This piece rides on a lift's two vertical rails and carries an overhung arm, the drive and cables. Positions (x, z) in mm start midway between the rails, level with the lower blocks' centres; left is minus.
- Behind: four blocks, 100 wide, at x ±252, z 0 and 203; M10 threads on 82 × 62.
- In front: gearbox at (−122, 216), spigot 110, M8 on a 92 square. Its 81 mm pinion enters through this piece and meets a rack located from the left rail.
- In front: arm, M10 at x ±174, z −49, 31, 116; 8 mm dowels at x ±174, z −9.
- Cable grommet, 85 mm, at (0, 216).
- Behind: chain foot, M5 at (−41, 8.5) and (11, 8.5); earth, M5 at (−90, 101); hood, M4 at (−57, 181) and (−57, 251).
- Side edges: flags, M4 at z −79, −54 left; −4, 56 right.
- Load: 1.7 kN m tipping forward; 5.5 kN at the pinion.
- 60 a year.

Tooth backlash depends on the distance from the left blocks to the pinion, so I let one machining set-up decide it. The blank is laser-cut from 15 mm S235 plate, 620 × 390 mm, and faced in front to 14 mm. The block seats, 3 mm deep, and the 110 mm gearbox bore are then milled together.

The left seat ends in a shoulder 80 mm from the bore's centre, and the left blocks are pushed against it. The right seat's shoulder stands 2 mm clear of its blocks, so the two rails do not fight each other.

The arm's screw rows are 165 mm apart, so 1.7 kN m puts 5.2 kN on each end of a row. That acts 28 mm inside the blocks' edge. Over a strip 150 mm high and 11 mm thick, it gives about 48 MPa.

The block screws pass through 11 mm holes from the front. Gearbox and arm screws have threads in the plate, so both come off without reaching behind it.

The model, in build123d:

```python
"""Carriage plate. Faced in front; the blocks' seats and the gearbox's are milled in one set-up.

The front face is y = 0, and the back looks to +y. z = 0 is the gearbox's axis, 216 above the lower blocks' centres;
BLOCK_Z, DRIVE_Z and the like are heights over the floor.
"""

from build123d import *

X, Y, Z = Vector(1, 0, 0), Vector(0, 1, 0), Vector(0, 0, 1)
SIDES = (-1, 1)
PITCH = {3: 0.5, 4: 0.7, 5: 0.8, 6: 1, 8: 1.25, 10: 1.5, 16: 2}
CLEAR = {3: 3.4, 4: 4.5, 5: 5.5, 6: 6.6, 8: 9, 10: 11, 16: 18}
LEAD_IN = 0.5
GAUGE = 252  # x of the rails and their blocks
BLOCK, BLOCK_HOLES, BLOCK_Z = (100, 112, 48), (82, 62), (1979, 2182)
CARRIAGE_W, CARRIAGE_Z, CARRIAGE_T = 620, (1885, 2275), 14
BLOCK_SEAT, BLOCK_SEAT_PLAY = 3, 2  # the left blocks bear on their seat's shoulder, the right ones stand clear of theirs
DRIVE_X = -122
DRIVE_Z = 2195
SPIGOT = 110
GEARBOX_HOLES = 92
CABLE_HOLE = 85
GUARD_SCREWS = [(65, s * 35) for s in SIDES]
FLAG_SCREWS = (1900, 1925)
FLAG_Y = (CARRIAGE_T - BLOCK_SEAT) / 2
TOP_FLAG_SCREWS = (1975, 2035)
CHAIN_R = 75
RISER_X = 135
CHAIN_Z = (1330, 2005)
CHAIN_END = 35
CHAIN_EARS = 26
DROP_X = RISER_X - 2 * CHAIN_R
CARRIAGE_EARTH = (-90, 2080)
ARM_SCREWS = [(s * 174, z) for s in SIDES for z in (1930, 2010, 2095)]
ARM_DOWELS, DOWEL = [(s * 174, 1970) for s in SIDES], (8, 24)


def sketch(plane, outline, voids=()):
    """Corners are (u, v), or (u, v, radius)."""
    with BuildSketch(plane) as s:
        for corners, mode in [(outline, Mode.ADD)] + [(v, Mode.SUBTRACT) for v in voids]:
            with BuildSketch(mode=mode) as loop:
                Polygon(*[c[:2] for c in corners], align=None)
                for u, v, r in (c for c in corners if len(c) > 2 and c[2]):
                    fillet(loop.vertices().sort_by_distance((u, v, 0))[0], r)
    return s.sketch


def prism(axis, lo, hi, outline, voids=(), mode=Mode.ADD):
    """Extrudes along an axis an outline that is drawn on the other two: (y, z), (x, z) or (x, y)."""
    plane = {"x": Plane.YZ.offset(lo), "y": Plane.XZ.offset(-hi), "z": Plane.XY.offset(lo)}[axis]
    extrude(sketch(plane, outline, voids), amount=hi - lo, dir=plane.z_dir, mode=mode)


def span(u, v, r=0):
    return [(u[0], v[0], r), (u[1], v[0], r), (u[1], v[1], r), (u[0], v[1], r)]


def grid(u, v):
    return [(a * u / 2, b * v / 2) for a in SIDES for b in SIDES]


def block(x, y, z, mode=Mode.ADD):
    with Locations((min(x), min(y), min(z))):
        Box(abs(x[1] - x[0]), abs(y[1] - y[0]), abs(z[1] - z[0]), align=Align.MIN, mode=mode)


def bosses(d, way, length, spots, mode=Mode.ADD):
    with Locations(*[Plane(p, z_dir=way) for p in spots]):
        Cylinder(d / 2, length, align=(Align.CENTER, Align.CENTER, Align.MIN), mode=mode)


def holes(d, way, depth, spots):
    if spots:
        bosses(d, way, depth, spots, Mode.SUBTRACT)


def tapped(m, way, depth, spots):
    """Blind threads, drilled three pitches deeper."""
    holes(m, way, depth, spots)
    holes(tap_drill(m), way, depth + 3 * PITCH[m], spots)


def tap_drill(m):
    return {8: 6.8}.get(m, m - PITCH[m])


def lead_in(d, way, spots):
    """A chamfer at the mouth of a bore."""
    with Locations(*[Plane(p, z_dir=way) for p in spots]):
        Cone(d / 2 + LEAD_IN, d / 2 - LEAD_IN, 2 * LEAD_IN, align=(Align.CENTER, Align.CENTER, Align.MIN), mode=Mode.SUBTRACT)


CARRIAGE_SCREWS = [(s * GAUGE + u, z + v) for s in SIDES for z in BLOCK_Z for u, v in grid(*BLOCK_HOLES)]
GEARBOX_SCREWS = [(DRIVE_X + u, DRIVE_Z + v) for u, v in grid(GEARBOX_HOLES, GEARBOX_HOLES)]
CHAIN_SCREWS = [(DROP_X + s * CHAIN_EARS, CHAIN_Z[1] - CHAIN_END / 2) for s in SIDES]
SHOULDERS = (BLOCK[0] / 2 - GAUGE, GAUGE - BLOCK[0] / 2 - BLOCK_SEAT_PLAY)


def at(p, z=Z, x=None):
    return Location(Plane(p, x_dir=x, z_dir=z))


def at(spots):
    return [(x, 0, z - DRIVE_Z) for x, z in spots]
t = CARRIAGE_T
with BuildPart() as p:
    prism("y", 0, t, span((-CARRIAGE_W / 2, CARRIAGE_W / 2), [z - DRIVE_Z for z in CARRIAGE_Z], 6))
    for s, x in zip(SIDES, SHOULDERS):
        block((x, s * CARRIAGE_W / 2), (t - BLOCK_SEAT, t), [z - DRIVE_Z for z in CARRIAGE_Z], Mode.SUBTRACT)
    holes(SPIGOT, Y, t, [(DRIVE_X, 0, 0)])
    lead_in(SPIGOT, Y, [(DRIVE_X, 0, 0)])
    holes(DOWEL[0], Y, t, at(ARM_DOWELS))
    holes(CABLE_HOLE, Y, t, [(0, 0, 0)])
    holes(CLEAR[10], Y, t, at(CARRIAGE_SCREWS))
    holes(8, Y, t, at(GEARBOX_SCREWS))
    holes(10, Y, t, at(ARM_SCREWS))
    holes(5, Y, t, at(CHAIN_SCREWS + [CARRIAGE_EARTH]))
    tapped(4, -Y, 9, [(DRIVE_X + x, t, z) for x, z in GUARD_SCREWS])
    for s, heights in zip(SIDES, (FLAG_SCREWS, TOP_FLAG_SCREWS)):
        tapped(4, X * -s, 9, [(s * CARRIAGE_W / 2, FLAG_Y, z - DRIVE_Z) for z in heights])

result = p.part
```
